Presses a belt end into its toothed clamp and draws it inward to set the tension. Datum: guide block's top z = 0, centreline x = 0, carriage plate's end y = 0, inward positive.

- The belt's back lies at z = 11.85, ±0.2 mm, over 13 teeth of 5 mm from y = 0. Squeeze the outer six by 0.2 mm; the others must lie flat.
- A cradle round the belt has a 16.6 mm channel to y = 30. Its wings' tops are at z = 20, with M3 threads at x = ±13.2, y = 15 and 25.
- The saddle begins at y = 33, with a tunnel 16.6 mm wide and its roof at z = 14.4. No 1.2 mm tooth may jump there.
- The plate's groove is 20.1 mm wide, roof at z = 24, and 35.2 mm wide from y = 3 to 36.
- An M5 x 35 cap screw at z = 18.5 pulls toward the saddle with 675 N; its head must not stand out.
- Travel 3 mm in, 2 mm out. 600 a year.

The slider has two jobs along its length, so it has a head and a tongue. The head, 30 mm long, presses on six teeth. When its wings seat on the cradle, its underside is 0.2 mm below the belt's free back, so the squeeze is set by the metal and not by the fitter.

The tongue runs 35 mm further over the other seven teeth. It is relieved by 0.2 mm to lie flat, and is just under 2 mm thick. The tunnel's roof is 0.6 mm above it, half a tooth's height, and backs it. The same gap lets it slide in over a thick belt.

The screw pulls above the belt and would tip the slider. The head's top lies 0.1 mm under the groove's roof and stops that. A 9 mm counterbore, 5.5 mm deep, hides the screw's head. The wings are 3.9 mm thick, countersunk for the M3 screws. Milled from 6061-T6 bar in three set-ups.

CAD program (build123d, mm):

```python
"""Tension slider. Presses the belt into its clamp, and is drawn toward the saddle by the tension screw; origin under its head."""

from build123d import *

M3 = 3
M4 = 4
M5 = 5
CLEAR = {M3: 3.4, M4: 4.5, M5: 5.5}
COUNTERSINK = 6.9
LEAD_IN = 0.5
BELT_BACK = 1.5
TOOTH_HEIGHT = 1.2
AXIS_Z = 33  # heights named _Z and _TOP count from 46 below the guide block's top; +y points outward
PULLEY_OUTSIDE = 46.5
GROOVE_DEPTH = 1.1
BELT_RADIUS = PULLEY_OUTSIDE / 2 - GROOVE_DEPTH + TOOTH_HEIGHT  # of its face between the teeth
BELT_Z = AXIS_Z + BELT_RADIUS
NECK, NECK_TOP, SLIDE_PLAY = 20, 70, 0.1
TUNNEL, TUNNEL_TOP = 16.6, 60.4
TENSIONER_LENGTH, TAIL_LENGTH, TAIL_CORNER = 30, 35, 1
TENSION_Z, TENSION_BORE = 64.5, 9
TENSION_BORE_DEPTH = 5.5
WING_WIDTH, WING_LENGTH, WING_CORNER, WING_FILLET = 35, 20, 2, 5
WING_SCREW_X, WING_SCREW_Y = 13.2, (-10, 0)
CRADLE_TOP = 66
CLAMP_WIDTH, CLAMP_LENGTH = TUNNEL - 0.2, TENSIONER_LENGTH + TAIL_LENGTH
BELT_SQUEEZE = 0.2  # under the slider's head, when its wings seat on the cradle's
SLIDER_Z, SLIDER_TOP = BELT_Z + BELT_BACK - BELT_SQUEEZE, NECK_TOP - SLIDE_PLAY
TONGUE_PLAY = 0.4  # under the tunnel's roof, so that the slider goes in over the thickest belt, unsqueezed
TONGUE_TOP = TUNNEL_TOP - TONGUE_PLAY - BELT_SQUEEZE  # the tunnel's roof backs it, so that no tooth can jump
SIDES = (-1, 1)
WING_SCREWS = [(s * WING_SCREW_X, y) for s in SIDES for y in WING_SCREW_Y]
ON = (Align.CENTER, Align.CENTER, Align.MIN)
UNDER = (Align.CENTER, Align.CENTER, Align.MAX)


def both_sides(half):
    """A whole outline from its right half."""
    return half + [(-x, y) for x, y in reversed(half)]


def wing_outline():
    """Plan of a tensioner's head as (x, y, corner radius), anticlockwise: wings toward the saddle, the narrow nose toward +y."""
    end = TENSIONER_LENGTH / 2
    half = [(WING_WIDTH / 2, -end, WING_CORNER), (WING_WIDTH / 2, WING_LENGTH - end, WING_CORNER), (NECK / 2, WING_LENGTH - end, WING_FILLET), (NECK / 2, end, 0)]
    return half + [(-x, y, r) for x, y, r in reversed(half)]


def wings():
    with BuildSketch() as plan:
        Polygon(*[(x, y) for x, y, _ in wing_outline()], align=None)
        for x, y, radius in wing_outline():
            if radius:
                fillet(plan.vertices().sort_by_distance((x, y, 0))[0], radius)
    return plan.sketch


def tail_outline(width):
    """Plan of what runs through head and tail, as (x, y), anticlockwise; the tail's corners are its lead-in."""
    nose, end = TENSIONER_LENGTH / 2, TENSIONER_LENGTH / 2 - CLAMP_LENGTH
    return both_sides([(width / 2 - TAIL_CORNER, end), (width / 2, end + TAIL_CORNER), (width / 2, nose)])


height = SLIDER_TOP - SLIDER_Z
with BuildPart() as slider:
    with BuildSketch():
        Polygon(*tail_outline(CLAMP_WIDTH), align=None)
    extrude(amount=TONGUE_TOP - SLIDER_Z)
    chamfer(slider.edges().group_by(Axis.Z)[0], LEAD_IN)
    # Only the head squeezes the belt; the relieved tongue lies flat on its back
    with Locations((0, -(TENSIONER_LENGTH + TAIL_LENGTH) / 2)):
        Box(CLAMP_WIDTH, TAIL_LENGTH, BELT_SQUEEZE, align=ON, mode=Mode.SUBTRACT)
    with Locations((0, 0, height)):
        Box(CLAMP_WIDTH, TENSIONER_LENGTH, SLIDER_TOP - TONGUE_TOP, align=UNDER)
    extrude(Plane.XY.offset(height) * wings(), CRADLE_TOP - SLIDER_TOP)
    with Locations(*[(x, y, height) for x, y in WING_SCREWS]):
        CounterSinkHole(CLEAR[M3] / 2, COUNTERSINK / 2, counter_sink_angle=90)
    with Locations(Location((0, TENSIONER_LENGTH / 2, TENSION_Z - SLIDER_Z), (-90, 0, 0))):
        CounterBoreHole(CLEAR[M5] / 2, TENSION_BORE / 2, TENSION_BORE_DEPTH)

result = slider.part
```
